This piece carries dirty water from a pool robot's floor inlet up into the debris basket, closes the basket's front, and is the handle by which both lift out. Datum: floor, midway between the axles; y forward.

- Inlet below: seat at z 22, with a spigot 244.7 × 26.2 mm, 6 high, centred at y 108.75.
- Basket: open front at y 93.4, inside ±120 wide, z 28.5 to 209.5. Its floor has slots 14.6 wide at x ±70, y 86.4 to 90.4. Its top, z 212, has a barb 12 wide at y 62, 2.2 high.
- A rubber flap, 232 × 50.5 × 1.5, hangs inside the basket from x −80, 0 and 80 at z 201.5, over the water's outlet.
- The well's front wall is at y 130.7.
- Lid above: stops at z 213.9, x ±80; a dome ±53 wide clears z 241 from y 30 to 50, falling to 228 at y 90.

Flow 16 m³/h with sand. Lifted full and clogged: 50 N. The owner parts it from the basket by hand. 30,000 yearly.

The owner unlatches this piece every week, so I choose polypropylene, which stands repeated bending and chlorine. It is injection moulded.

The duct is 245 × 26.5 mm inside just above its foot, with 2 mm walls, of which the rear one thickens to 4 mm at the top, as only its inner face has draft. It slips over the spigot, with 0.15 mm a side across the 26.2 mm, and carries the flow at 0.68 m/s, fast enough to lift sand. That fit would be too tight along the 245 mm, which scatter by some ±0.5 mm in moulded polypropylene: some ducts would jam on the spigot. So the lowest 7 mm of the duct are 0.5 mm wider inside at each end, where the wall is 1.5 mm thick. This gives 1.2 mm of room lengthwise, enough even if the spigot scatters as much as the duct. The water leaves through a window of 224 × 36 mm near the top, so debris can't run back once the flap shuts. Three pegs, headed hot, hold the flap.

A collar 7 mm deep plugs into the basket's open front, with 0.6 mm at each end. Half of that would be too tight: collar and basket each scatter by some ±0.5 mm across, at worst 1 mm together, and would have 0.6 mm of room, so some would jam. Now they have 1.2 mm. Two teeth hook into the floor slots, and a tongue 24 mm wide snaps over the barb. Lifting the tongue 2.1 mm strains it by 1.5 × 2.1 × 2.1 / 24² = 1.1%, which PP bears.

The grip is a loop that slopes up and back to y 35, over the basket, so that the load hangs close below the hand. Four ribs on the front face keep the duct off the well's wall.

The model, in CadQuery:

```python
"""Riser."""

import math
import cadquery as cq

WALL = 2.5
DRAFT = 0.6  # degrees
LEAN = math.tan(math.radians(DRAFT))
SEAM = 0.4  # between the front ribs and the well's wall
FAR = 320  # cutters run out to here


def toward(start, length, angle):
    return (start[0] + length * math.cos(math.radians(angle)), start[1] + length * math.sin(math.radians(angle)))


WELL_FRONT = 130.7
SLOT = (122.5, 95.5, 122)
SLOT_TOP = 22
FOOT_WIDER, FOOT_HIGH = 0.5, 7  # more room at each end of the spigot, as the duct's length scatters
THIN = 2
PLAY = 0.3
CAN_X, CAN_Y, CAN_TOP, CAN_FOOT, COLLAR = 122.5, 93.4, 212, 26, 7
RISER_OUTLET = (112, 160, 196)
FLAP_PEGS = (-80, 0, 80)
FLAP = 1.5
BARB_Y = 62
BARB_HALF = 6
TAB_HALF = 12
LATCH_ROOT = CAN_Y - 7
TOOTH_X, TOOTH_HALF, TOOTH_Y = 70, 7, 90.3  # the canister's foot hangs on two teeth of the riser
FLAP_PEG = (2.9, 7, 0.8)
RISER_RIBS, FLAP_PEG_Z = (-75, -25, 25, 75), RISER_OUTLET[2] + 5.5
GRIP = cq.Plane(origin=(0, SLOT[1] + 12, CAN_TOP - 1.9), xDir=(0, *toward((0, 0), 1, -20)), normal=(1, 0, 0))  # x runs down the canister's grip


def outline(points, plane="XY", offset=0.0):
    """A closed outline of lines; a third number rounds that corner."""
    path = cq.Workplane(plane).workplane(offset=offset)
    corners = [cq.Vector(p[0], p[1]) for p in points]
    for k, p in enumerate(corners):
        r = points[k][2] if len(points[k]) > 2 else 0
        start = p
        if r:
            a, b = (corners[k - 1] - p).normalized(), (corners[(k + 1) % len(corners)] - p).normalized()
            half = math.acos(max(-1, min(1, a.dot(b)))) / 2
            start, end = p + a * (r / math.tan(half)), p + b * (r / math.tan(half))
            middle = p + (a + b).normalized() * (r / math.sin(half) - r)
        path = path.lineTo(start.x, start.y) if k else path.moveTo(start.x, start.y)
        if r:
            path = path.threePointArc((middle.x, middle.y), (end.x, end.y))
    return path.close()


def offset_points(points, by):
    """The corners of a counter-clockwise outline after its sides have moved outward."""
    moved = []
    for k, p in enumerate(points):
        here, last, following = (cq.Vector(*q[:2]) for q in (p, points[k - 1], points[(k + 1) % len(points)]))
        a, b = (here - last).normalized(), (following - here).normalized()
        shift = cq.Vector(a.y + b.y, -a.x - b.x) * (by / (1 + a.dot(b)))
        radius = [max(p[2] + by * math.copysign(1, a.cross(b).z), 0.4)] if len(p) > 2 and p[2] else []
        moved.append((p[0] + shift.x, p[1] + shift.y, *radius))
    return moved


def mirrored(half):
    """Corners of the right side, from tail to nose, and then those of the left."""
    return [*half, *((-p[0], *p[1:]) for p in reversed(half))]


def oblong(x0, x1, y0, y1, r=0):
    return [(x0, y0, r), (x1, y0, r), (x1, y1, r), (x0, y1, r)]


def prism(points, start, end, plane="XY", draft=0.0):
    """An outline drawn out along the plane's normal. With draft it narrows from start to end."""
    first = outline(points, plane, start)
    if not draft:
        return first.extrude(end - start)
    last = outline(offset_points(points, -abs(end - start) * math.tan(math.radians(draft))), plane, end)
    return cq.Workplane(obj=cq.Solid.makeLoft([first.val(), last.val()], True))


def riser_duct(wall=0.0):
    x, back, front = SLOT[0] + THIN - wall, SLOT[1] - THIN + wall, SLOT[2] + THIN - wall
    low, top = SLOT_TOP - wall, CAN_TOP + 1.6 - wall
    side = [(back, low), (front, low), (front - (top - low) * LEAN, top, 14 - wall), (back + bool(wall) * (top - low) * LEAN, top)]
    return prism(side, -FAR, FAR, "YZ").intersect(prism(oblong(-x, x, 0, FAR), SLOT_TOP - THIN - 1, FAR, draft=DRAFT))


def riser_outlet():
    return prism(oblong(-RISER_OUTLET[0], RISER_OUTLET[0], *RISER_OUTLET[1:], 5), THIN + 1 - SLOT[1], -2.5 - SLOT[1], "XZ", 1)


def latch_side():
    """The side view of the canister's latch: the underside from root to tip, then the top."""
    return [(CAN_Y + 1, CAN_TOP + 0.15), (BARB_Y - 5, CAN_TOP + 0.45), (BARB_Y - 11, CAN_TOP + 6.5), (BARB_Y - 9.5, CAN_TOP + 7.9), (BARB_Y - 4.1, CAN_TOP + 2.5), (LATCH_ROOT, CAN_TOP + 2.3), (CAN_Y - 4.4, CAN_TOP + 4), (CAN_Y + 1, CAN_TOP + 2)]


back, x = SLOT[1] - THIN, CAN_X - WALL - 2 * PLAY  # twice the play, as collar and canister both scatter across
collar = oblong(-x, x, CAN_FOOT + WALL + PLAY + 0.2, CAN_TOP - WALL - PLAY - 0.2, 3)
root = back + 13

riser = riser_duct()
riser = riser.union(
    prism(collar, -back, COLLAR - back, "XZ", DRAFT)
    .cut(prism(offset_points(collar, -THIN), -back - 1, COLLAR - back + 1, "XZ", -DRAFT))
)  # plugs into the canister

tooth = [(TOOTH_Y - 1.6, CAN_FOOT - 0.2), (TOOTH_Y, CAN_FOOT - 0.2), (TOOTH_Y, CAN_FOOT + WALL + 1.5), (CAN_Y - COLLAR + 0.6, CAN_FOOT + WALL + 1.5), (CAN_Y - COLLAR + 0.6, CAN_FOOT + WALL)]
riser = riser.union(prism(tooth, TOOTH_X - TOOTH_HALF, TOOTH_X + TOOTH_HALF, "YZ").mirror("YZ", union=True))

riser = riser.union(
    prism(latch_side(), -TAB_HALF, TAB_HALF, "YZ")
    .cut(prism(oblong(-BARB_HALF - PLAY, BARB_HALF + PLAY, BARB_Y - 0.1, BARB_Y + 7.5), CAN_TOP, FAR))
)  # a finger lifts it off the canister's barb

loop_plan = prism(mirrored([(40, root - 72, 28), (52, root)]), 200, 250, draft=1).cut(
    prism(mirrored([(28, root - 60, 17), (35, root - 17, 5)]), 260, 190, draft=1)
)
riser = riser.union(loop_plan.intersect(prism(oblong(-90, 0, -1.7, 1.7), -60, 60, GRIP)))  # the grip

tip, heel = (GRIP.toWorldCoords((at, 0, 0)) for at in (-50, -4))
grip_rib = [(tip.y, tip.z), (heel.y, heel.z + 0.7), (root + 8, CAN_TOP), (back + 2, CAN_TOP + 12), (tip.y, tip.z + 3)]
riser = riser.union(
    prism(grip_rib, 30, 50, "YZ")
    .intersect(prism(oblong(36.6, 39.4, 0, FAR), 205, 240, draft=DRAFT))
    .mirror("YZ", union=True)
)  # its ribs

front_rib = [(SLOT[2] - 0.5, SLOT_TOP), (WELL_FRONT - SEAM, SLOT_TOP), (SLOT[2] + 4.5, CAN_TOP - 20), (SLOT[2] - 1.5, CAN_TOP - 14)]
for at in RISER_RIBS:
    riser = riser.union(
        prism(front_rib, at - 2, at + 2, "YZ")
        .intersect(prism(oblong(at - 1, at + 1, SLOT_TOP + 3, FAR), 2 - SLOT[2], -9 - SLOT[2], "XZ", 2))
    )

# staked hot over the flap
d, head, high = FLAP_PEG
pegs = [(at, FLAP_PEG_Z) for at in FLAP_PEGS]
riser = riser.union(cq.Workplane("XZ").workplane(offset=-back - 0.5).pushPoints(pegs).circle(d / 2).extrude(0.5 + FLAP + high))
riser = riser.union(cq.Workplane("XZ").workplane(offset=FLAP - back).pushPoints(pegs).circle(head / 2).extrude(high))

riser = riser.cut(riser_duct(THIN))
riser = riser.cut(
    prism(oblong(-SLOT[0] - FOOT_WIDER, SLOT[0] + FOOT_WIDER, SLOT[1] + 0.2, SLOT[2] - 0.2), SLOT_TOP - THIN - 1, SLOT_TOP + FOOT_HIGH, draft=DRAFT)
)  # room for the spigot's ends
riser = riser.cut(riser_outlet())

result = riser
```
